- Closes the wrist end of a forearm shell and lets an artificial hand be turned by hand against friction, 90° each way.
- Datum: the shell's axis and the ring's face toward the hand.
- Shell: 40.6 mm bore, 44 mm outside, its end 1.5 mm behind the datum face. Three M2.5 × 6 countersunk screws come in radially, 7 mm behind that face, 120° apart and one of them at the back of the forearm.
- Hand: a 34 mm friction disc is pressed on the face with 240 N. A 12 mm stud turns in a plastic bush, 14 mm outside, with a 20 mm flange on the forearm's side.
- A 4 mm pin on the hand, 12.5 mm from the axis, reaches 3.3 mm past the face and must end the turn. At mid-turn it is in line with the screw at the back of the forearm.
- Behind the bush go 25 mm disc springs and a nut 17 mm across flats.

The ring has to be a bearing seat, a friction face and an end stop at once, so I turn it from 6061 and hard-anodise it against the rubbing disc.

A 44 mm flange, 1.5 mm thick, covers the shell's end flush. Behind it a 40.4 mm spigot enters the bore, and the whole ring is 11 mm long. The 33 mm bore clears the springs all round. It leaves 3.7 mm of wall, enough thread for the three M2.5 screws.

The web that carries the bush is 3.5 mm thick, so the stop pin, reaching 3.3 mm, stays below the springs. Its slot is 4.1 mm wide, centred on a 12.5 mm radius and swept through 180°. The slot's inner edge lies at 10.45 mm, just outside the bush's flange, and its outer edge at 14.55 mm, under the friction disc. Only the slot and the screw holes need milling.

The model, in build123d:

```python
"""Wrist ring."""

from build123d import *

WRIST_LIMIT = 90
RING_D, RING_FLANGE, RING_SPIGOT, RING_BORE, RING_WEB, RING_L = 44, 1.5, 40.4, 33, 3.5, 11
RING_SCREW, RING_SCREWS = 7, (60, 180, 300)
WRIST_BUSH = (12, 14, 4, 20, 1)
WRIST_STOP_R = 12.5
WRIST_STOP_D = 4


def polar(r, angle):
    return Vector(r, 0).rotate(Axis.Z, angle)


def outline(points):
    """A closed face through (u, v) corners; a third number makes the way to that corner an arc of that radius."""
    with BuildSketch() as sketch:
        with BuildLine():
            for a, b in zip(points, [*points[1:], points[0]]):
                RadiusArc(a[:2], b[:2], b[2]) if len(b) > 2 else Line(a[:2], b[:2])
        make_face()
    return sketch.sketch


def half_section(outside, inside=None):
    """What a turned piece revolves: its outside and its bore as (r, z), both from the top down."""
    inside = inside or [(0, outside[0][1]), (0, outside[-1][1])]
    return Plane.XZ * outline([*outside, *inside[::-1]])


def sleeve(d, top, foot=0.0, edge=0.3):
    return [(d / 2 - edge, top), (d / 2, top - edge), (d / 2, foot + edge), (d / 2 - edge, foot)]


def bore(d, top, foot=0.0, edge=0.3):
    return [(d / 2 + edge, top), (d / 2, top - edge), (d / 2, foot + edge), (d / 2 + edge, foot)]


def arc_slot(r, width, middle, sweep):
    with BuildSketch() as sketch:
        SlotArc(Edge.make_three_point_arc(*(polar(r, middle + k * sweep / 2) for k in (-1, 0, 1))), width)
    return sketch.sketch


def radial(r, angle, z):
    """A place on a cylinder about z, facing outward."""
    return Location(Plane(polar(r, angle) + Vector(0, 0, z), x_dir=(0, 0, 1), z_dir=polar(1, angle)))


RING_OUTSIDE = [*sleeve(RING_SPIGOT, RING_L, edge=0.5)[:2], (RING_SPIGOT / 2, RING_FLANGE), (RING_D / 2, RING_FLANGE), (RING_D / 2, 0.6), (RING_D / 2 - 0.6, 0)]
RING_INSIDE = [*bore(RING_BORE, RING_L)[:2], (RING_BORE / 2, RING_WEB), *bore(WRIST_BUSH[1], RING_WEB)]
WRIST_SLOT = (WRIST_STOP_R, WRIST_STOP_D + 0.1, 180, 2 * WRIST_LIMIT)

with BuildPart() as ring:
    revolve(half_section(RING_OUTSIDE, RING_INSIDE), Axis.Z)
    extrude(arc_slot(*WRIST_SLOT), RING_WEB, dir=(0, 0, 1), mode=Mode.SUBTRACT)
    with Locations(*[radial(RING_SPIGOT / 2, a, RING_SCREW) for a in RING_SCREWS]):
        Cylinder(1.25, 9, mode=Mode.SUBTRACT)

result = ring.part
```
